This shaft joins a strain-wave reducer to the rolling forearm of a robot arm. Datum: the face to which the reducer's cup is screwed; z points to the forearm; mm.

- Cup: Ø11 bore, floor 3.6 thick on a 0.2 friction shim, six M3 on Ø19.
- Seal lip for a Ø28 shaft: z 1.9 to 8.9.
- Cable spool: Ø28.3 bore, z 14.4 to 81.4, one radial M4 at z 73.4, at 270°.
- Crossed roller bearing: Ø70 bore, near face z 92.4, 13 wide, in a casing with a Ø90 bore behind it. The forearm's hub fills the last 3.8 of the bearing's bore and has five screw holes for M6 on Ø48, at 0, 120, 180, 240 and 300°.
- Cable bush: Ø16 hole, 24.2 off the axis at 60°, through to the hub.

Peak torque is 43 N m. The cup tolerates very little run-out against the bearing. Grease on the cup side, dry cables beyond the seal. 400 a year.

Run-out between cup and bearing decides this piece, so one solid shaft carries both. It is turned from C45, and then spigot, cup face, seal track, bearing seat and shoulder are ground in one holding. The cup's spigot has 0.004 mm of play.

Spigot and bearing seat lie at opposite ends, so for one holding the shaft turns on a 60° centre hole in each end, 4 mm wide at its mouth. In a sharp corner a wheel leaves a radius. The shim clears the spigot by only 0.1 mm and would ride on it, off its face. So the corners at the foot of spigot and bearing seat each have an undercut into both surfaces, 1 mm wide and 0.2 mm deep. That leaves 2 mm of the spigot's length to centre the cup.

Plain C45 has some 200 HB, too soft for the seal's lip, which wants 45 HRC. So the seal track is induction-hardened from z 2 to 10, 1 mm deep, before it is ground. The hard layer ends 2 mm outside the cup's M3 threads.

The middle is 28 mm thick, as seal and spool want; 43 N m stresses it by 16 × 43,000 / (π × 28³) = 10 MPa.

The head widens to 78 mm as the bearing's shoulder and enters the ring by 9 mm. With the hub's 3.8 mm that leaves 0.2 mm open, so the five M6 screws clamp the ring itself. Behind the shoulder a rim of 89 mm runs close inside the casing's 90 mm bore and shields the bearing's grease.

The cables pass the head through a 16 mm hole beside the shaft, in the place that a sixth screw would have taken.

CAD program (CadQuery, mm):

```python
"""Roll shaft. z = 0 is the end of the spigot, so the brief's datum lies at z = 3.4.

SPOOL_SCREW and ROLL_BEARING_X count along the arm, from a point 85.2 below z = 0.
"""

import math
import cadquery as cq

PITCH = {3: 0.5, 4: 0.7}
GROUND_PLAY = 0.004
HALF_STEPS = [30 + 60 * k for k in range(6)]
SW_BORE = 11
SW_OUT_PCD = 19
ROLL_BEARING = (70, 100, 13)
SHAFT_SEAL = (28, 40, 7)  # its track is induction-hardened from z = 5.4 to 13.4, 1 deep, and then ground
ROLL_HOLE = (12, 21)
WRIST_BUSH = (6.5, 16, 15)
SPOOL_SCREW = 162
ROLL_BEARING_X = 181
ROLL_SPIGOT = 3.4
ROLL_SEAT = 9
EDGE = 0.4
ROLL_SHAFT = [(SW_BORE - GROUND_PLAY, ROLL_SPIGOT), (SHAFT_SEAL[0], 84.4), (89, 7), (78, 1), (ROLL_BEARING[0], ROLL_SEAT)]  # steps (d, length) from z = 0
ROLL_SHAFT_END = sum(length for d, length in ROLL_SHAFT)
HUB_SCREWS = (0, 120, 180, 240, 300)
CENTRE_HOLE = [(0, -0.5), (2, -0.5), (2, 0), (1, 1.732), (1, 3.6), (0, 4)]  # 60 degrees, for grinding: radius and depth, from 0.5 outside the end
UNDERCUT = (1, 0.2)  # into both surfaces of a ground corner: width and depth


def circle(pcd, angles):
    """Points of a bolt circle."""
    return [(pcd / 2 * math.cos(math.radians(a)), pcd / 2 * math.sin(math.radians(a))) for a in angles]


def turn(profile):
    """Revolves a profile of (radius, z) about the shaft's axis."""
    return cq.Workplane("XZ").polyline(profile).close().revolve(360, (0, 0, 0), (0, 1, 0))


def tapped_holes(places, d, depth):
    """Cutters for blind threads, with their mouths on the workplane."""
    r, deep = (d - PITCH[d]) / 2, depth + 2 * PITCH[d]
    tool = turn([(0, 0.5), (d / 2, 0.5), (d / 2, -depth), (r, -depth), (r, -deep), (0, -deep - 0.364 * r)]).val()
    return places.eachpoint(lambda loc: tool.moved(loc), True)


# turned outside, with a lead-in chamfer on each edge that stands proud
spigot, seal, head, shoulder, seat = [d / 2 for d, length in ROLL_SHAFT]
z1, z2, z3, z4, z5 = [sum(length for d, length in ROLL_SHAFT[:k]) for k in range(1, 6)]
shaft = turn([
    (0, 0), (spigot - EDGE, 0), (spigot, EDGE), (spigot, z1),
    (seal - EDGE, z1), (seal, z1 + EDGE), (seal, z2),
    (head - EDGE, z2), (head, z2 + EDGE), (head, z3 - EDGE), (head - EDGE, z3),
    (shoulder, z3), (shoulder, z4 - EDGE), (shoulder - EDGE, z4),
    (seat, z4), (seat, z5 - EDGE), (seat - EDGE, z5), (0, z5),
])

# hub threads and bush hole
shaft = (
    shaft.faces(">Z").workplane(origin=(0, 0, 0))
    .pushPoints(circle(48, HUB_SCREWS)).hole(6)
    .faces(">Z").workplane(origin=(0, 0, 0))
    .pushPoints([ROLL_HOLE]).hole(WRIST_BUSH[1])
)

# flexspline threads
spigot_face = cq.Workplane(cq.Plane((0, 0, ROLL_SPIGOT), (1, 0, 0), (0, 0, -1)))
shaft = shaft.cut(tapped_holes(spigot_face.pushPoints(circle(SW_OUT_PCD, HALF_STEPS)), 3, 7))

# spool thread
spool_z = SPOOL_SCREW + ROLL_SHAFT_END - ROLL_SEAT - ROLL_BEARING_X
shaft = shaft.cut(tapped_holes(cq.Workplane("XZ", origin=(0, -SHAFT_SEAL[0] / 2, spool_z)), 4, 7))

# centre holes
for end, inward in ((0, 1), (ROLL_SHAFT_END, -1)):
    shaft = shaft.cut(turn([(r, end + inward * depth) for r, depth in CENTRE_HOLE]))

# undercuts
wide, deep = UNDERCUT
for r, low in ((spigot, ROLL_SPIGOT - wide), (seat, ROLL_SHAFT_END - ROLL_SEAT - deep)):
    high = low + wide + deep
    shaft = shaft.cut(turn([(r - deep, low), (r + wide, low), (r + wide, high), (r - deep, high)]))

result = shaft
```
